A spraying drone's rear arms fold forward for transport and must stay put beside the frame on a pickup.
- Hold the arm by a rubber sleeve, 52 mm in diameter and 45 mm long.
- With the arm folded, the sleeve's axis lies 121 mm outward of the frame rail's outer face and parallel to that face, but climbs toward the nose at 19.5 degrees to the rail. Measured square to the sleeve, it is 96 mm above the rail's centre line.
- The arm swings in sideways from outside. One hand must press it home and pull it out.
- Resist 200 N of outward pull at the sleeve.
- Mount on the rail's flat face, 70 mm high, with two M5 bolts, 10 mm above and 18 mm below the centre line, measured the same way. Their 7 mm sleeves stand 6 mm proud of the face, under 15 mm washers.
- Sun, frost, fertiliser and pesticide.
- 1,000 a year.

The arm has to snap in sideways and hold without a latch, so the part is a springy C on a strut, moulded in one piece. I choose a hard TPU: it bends far without cracking and doesn't scuff the arm.

The C has an 8 mm wall and opens outward. Its mouth is 44 mm wide between the lips, so the 52 mm sleeve must spread it by 8 mm. I estimate about 240 N to pull the arm out, against the 200 N asked; that is to be tested. Flared lips guide the sleeve in.

The strut rises from the rail to the arm's height. A solid one, 30 mm wide, would sink and cool slowly, so pockets from both sides leave a 6 mm web and 6 mm rims. The foot is 6 mm thick, as tall as the bolt sleeves stand proud. The bolts therefore tighten on metal and don't crush the plastic. Its holes are 7.2 mm.

A plain foot is too weak. 200 N at the sleeve, 79 mm above the upper washer's edge, bends its 30 x 6 mm section with 15.8 N m; at a yield stress of about 30 MPa it bears 8.1 N m, so it folds outward at about 100 N, half the pull asked. So the foot has a rib along each side, 7 mm thick and standing 30 mm off the rail, from the strut's underside to 4 mm short of the foot's lower end. The 16 mm between the ribs clears the washers, and the slide that cores the holes forms it. 240 N stresses the ribs to about 10 MPa.

CAD program (CadQuery, mm):

```python
"""Upper clip."""

import math
import cadquery as cq

SPACER = {5: 7, 6: 9, 8: 14}  # sleeves that keep a bolt from crushing a tube
BODY = cq.Location((0, 0, 553), (0, 1, 0), 10)
REAR = (
    cq.Location((-385, 0, 616))
    * cq.Location((0, 0, 0), (0, 0, 1), 180)
    * cq.Location((0, 0, 0), (0, 1, 0), 9.5)
)
ROOT_Y = 330
REAR_SWEEP = 52
RAIL_H = 70
RAIL_OUT = 228
PIN = (-70, 46)
BAND_D = 52
CLIP_L = 30
CLIP_WALL = 8
CLIP_GRIP = 3.5
UPPER_CLIP_X = -88


def point(frame, *xyz):
    return (frame * cq.Location(xyz)).toTuple()[0]


def polar(radius, degrees):
    return radius * math.cos(math.radians(degrees)), radius * math.sin(math.radians(degrees))


def folded_y(sweep):
    """Where a folded arm's axis lies."""
    return point(cq.Location((0, ROOT_Y, 0), (0, 0, 1), sweep), *PIN, 0)[1] + PIN[1]


UPPER_CLIP_RISE = -point(REAR.inverse, *point(BODY, UPPER_CLIP_X, 0, 0))[2]
CLIP_BOLTS = (-18, 10)  # from the rail's centre line toward the arm

CLIP_FOOT, CLIP_WEB = 6, 6
CLIP_RIB, CLIP_SLOT = 30, 16  # how far the foot's ribs stand off the rail, and the room between them for the washers


def clip_strut(out, rise):
    r = BAND_D / 2
    round_r = 3.2
    foot_y = round_r - 28
    diag = round_r * math.sqrt(0.5)
    # the foot is narrower than its two end rounds, so they meet in a ridge
    ridge = foot_y - math.sqrt(round_r**2 - (round_r - CLIP_FOOT / 2) ** 2)
    return (
        cq.Workplane("XY")
        .moveTo(0, foot_y)
        .threePointArc((round_r - diag, foot_y - diag), (CLIP_FOOT / 2, ridge))
        .threePointArc((CLIP_FOOT - round_r + diag, foot_y - diag), (CLIP_FOOT, foot_y))
        .lineTo(CLIP_FOOT, 22)
        .lineTo(out - 26, rise - r + 2)
        .lineTo(out - 8, rise - r - 1)
        .lineTo(out - 8, rise + r + 1)
        .lineTo(out - 34, rise + r)
        .lineTo(0, RAIL_H / 2 + 3)
        .close()
        .extrude(CLIP_L / 2, both=True)
        .edges("|Z")
        .filter(lambda e: e.Center().y > 0 and e.Center().x < out - 10)
        .fillet(round_r)
    )


def clip_pocket(out, rise):
    """The hollow on the strut's upper side, down to the web."""
    r = BAND_D / 2
    inset = CLIP_WALL - 2
    slope = (rise - r + 2 - 22) / (out - 26 - CLIP_FOOT)
    band = cq.Workplane("XY").center(out, rise).circle(r + 1 + inset).extrude(CLIP_L, both=True)
    return (
        cq.Workplane("XY")
        .workplane(offset=CLIP_WEB / 2)
        .polyline([
            (0, 22 - CLIP_FOOT * slope),
            (out - 26, rise - r + 2),
            (out - 8, rise - r - 1),
            (out - 8, rise + r + 1),
            (out - 34, rise + r),
            (0, RAIL_H / 2 + 3),
        ])
        .close()
        .offset2D(-inset, "intersection")
        .extrude(CLIP_L / 2)
        .edges("|Z")
        .edges(cq.selectors.NearestToPointSelector((out - 26, rise - r + 2 + inset, 0)))
        .fillet(3.2 + inset)
        .cut(band)
    )


def clip_spring():
    """A springy C about the origin, open toward +x."""
    r = BAND_D / 2
    outer = r + CLIP_WALL
    mouth = math.degrees(math.asin((r - CLIP_GRIP) / r))
    ring = (
        cq.Workplane("XY")
        .moveTo(*polar(r, mouth))
        .threePointArc((-r, 0), polar(r, -mouth))
        .lineTo(*polar(outer, -mouth))
        .threePointArc((-outer, 0), polar(outer, mouth))
        .close()
        .extrude(CLIP_L / 2, both=True)
    )

    # lead-in
    a = polar(r + CLIP_WALL / 2, mouth)
    b = (22, outer + 2)
    lean = math.degrees(math.atan2(b[1] - a[1], b[0] - a[0]))

    def around(centre, degrees):
        x, y = polar(CLIP_WALL / 2, degrees)
        return centre[0] + x, centre[1] + y

    lead_in = (
        cq.Workplane("XY")
        .moveTo(*polar(r, mouth))
        .threePointArc(around(a, (mouth + 180 + lean + 270) / 2), around(a, lean - 90))
        .lineTo(*around(b, lean - 90))
        .threePointArc(around(b, lean), around(b, lean + 90))
        .lineTo(*around(a, lean + 90))
        .close()
        .extrude(CLIP_L / 2, both=True)
    )
    return ring.union(lead_in).union(lead_in.mirror("XZ"))


def stow_clip(sweep, rise):
    """A springy C on a strut: x outward from the rail's face, y toward the arm."""
    out = folded_y(sweep) - RAIL_OUT
    bore = cq.Workplane("XY").center(out, rise).circle(BAND_D / 2).extrude(CLIP_L, both=True)
    rib = (
        cq.Workplane("XY")
        .workplane(offset=CLIP_SLOT / 2)
        .polyline([(CLIP_FOOT / 2, -24), (CLIP_RIB, -24), (CLIP_RIB, 42), (CLIP_FOOT / 2, 30)])
        .close()
        .extrude((CLIP_L - CLIP_SLOT) / 2)
        .edges("|Z")
        .fillet(2)
    )  # sunk into foot and strut
    pocket = clip_pocket(out, rise)
    bolts = (
        cq.Workplane("YZ")
        .pushPoints([(y, 0) for y in CLIP_BOLTS])
        .circle((SPACER[5] + 0.2) / 2)
        .extrude(CLIP_FOOT)
    )
    return (
        clip_strut(out, rise)
        .cut(bore)
        .union(clip_spring().translate((out, rise, 0)))
        .union(rib)
        .union(rib.mirror("XY"))
        .cut(pocket)
        .cut(pocket.mirror("XY"))
        .cut(bolts)
    )


result = stow_clip(REAR_SWEEP, UPPER_CLIP_RISE)
```
